This part carries the left front wheel of a 100 kg robot and turns with the steering; 200 are needed a year. The datum is where the upright steering axis crosses the wheel axis. Ball joints seat 13 mm below and 37 mm above it, held by one M10 bolt along the steering axis. The wheel's axle has an 18 mm tail, crossed by that bolt, and a 27 mm shoulder that butts 15 mm outboard. A tie-rod joint seats 5 mm above the datum, 22 inboard and 86 behind, with an M10 screw entering from above and reaching 15 mm below the seat. More than 73 mm from the wheel axis, the tyre occupies everything outboard of 3 mm. Bumps put 900 N upward at the wheel's middle, 45 mm outboard. The tie rod pushes up to 465 N sideways with the wheels straight, and up to 655 N at full lock. It runs in rain and grit.

Three axes must hold their positions to each other, so I mill the knuckle from one block. An upright column, 30 mm wide and 50 tall, fills the space between the ball joints. A 10.2 mm hole runs down it for the bolt, and an 18 mm reamed bore crosses it for the axle's tail. The lower joint's height leaves 4 mm of metal under that bore.

The steering arm is 18 mm thick and runs from the column's foot back to the tie rod. It slants inboard, so its end passes 14 mm from the tyre. Its top is the tie rod's seat, and the M10 thread goes right through, with 15 mm engaged.

Near its root, 60 mm from the tie rod's joint, the arm is about 20 mm wide: at full lock 655 N × 60 mm = 39 Nm on 1,200 mm³ gives 33 MPa. The 7075-T6 alloy is far stronger than that, which I want for the thread cut directly in it and the thin wall at the bore. Black anodising protects it.

CAD program (OpenSCAD, mm):

```openscad
// Left knuckle.

$fn = 96;
eps = 0.1;

WHEEL_R = 135;
ARM_Z = [112, 182];
BALL_W = 20;
STEER_ARM = [-22, 86];
TIE_Z = 150;
KNUCKLE_R = 15;
STUB_TAIL = 18;

low = ARM_Z[0] + BALL_W / 2 - WHEEL_R;
high = ARM_Z[1] - BALL_W / 2 - WHEEL_R;
r = KNUCKLE_R;
x = STEER_ARM[0];
y = STEER_ARM[1];

function xy(p) = [p[0], p[1]];
function unit(v) = v / norm(v);

// The arc that rounds a corner (x, y, radius) between its two neighbours.
function rounded(before, corner, after) =
    let (
        p = xy(corner),
        size = corner[2],
        back = unit(xy(before) - p),
        ahead = unit(xy(after) - p),
        half = acos(back * ahead) / 2,
        centre = p + unit(back + ahead) * size / sin(half),
        start = p + back * size / tan(half) - centre,
        from = atan2(start[1], start[0]),
        turn = sign(cross(-back, ahead)) * (180 - 2 * half),
        steps = max(2, ceil($fn * abs(turn) / 360))
    )
    [for (i = [0 : steps])
        let (a = from + turn * i / steps)
        centre + size * [cos(a), sin(a)]];

// A closed sketch through corners (x, y, radius).
module outline(points) {
    n = len(points);
    polygon([for (k = [0 : n - 1])
        each rounded(points[(k + n - 1) % n], points[k], points[(k + 1) % n])]);
}

// Through hole along z.
module hole(d, spot) {
    translate([spot[0], spot[1], low - eps])
        cylinder(d = d, h = high - low + 2 * eps);
}

module left_knuckle() {
    difference() {
        translate([0, 0, low]) union() {
            linear_extrude(TIE_Z - BALL_W / 2 - WHEEL_R - low)
                outline([
                    [-r, -r, 14], [r, -r, 2], [r, r + 4, 6],
                    [x + 11, y - 8, 20], [x + 11, y + 11, 10],
                    [x - 11, y + 11, 10], [x - 11, y - 12, 10],
                    [-9, 24, 8], [-r, 6, 10]
                ]);
            linear_extrude(high - low)
                outline([
                    [-r, -r, 14], [r, -r, 2], [r, r - 1, 2],
                    [-8, r - 1, 6], [-r, 3, 6]
                ]);
        }
        hole(10.2, [0, 0]);
        hole(10, STEER_ARM);
        rotate([0, 90, 0])
            cylinder(d = STUB_TAIL, h = 2 * (r + eps), center = true);
    }
}

left_knuckle();
```
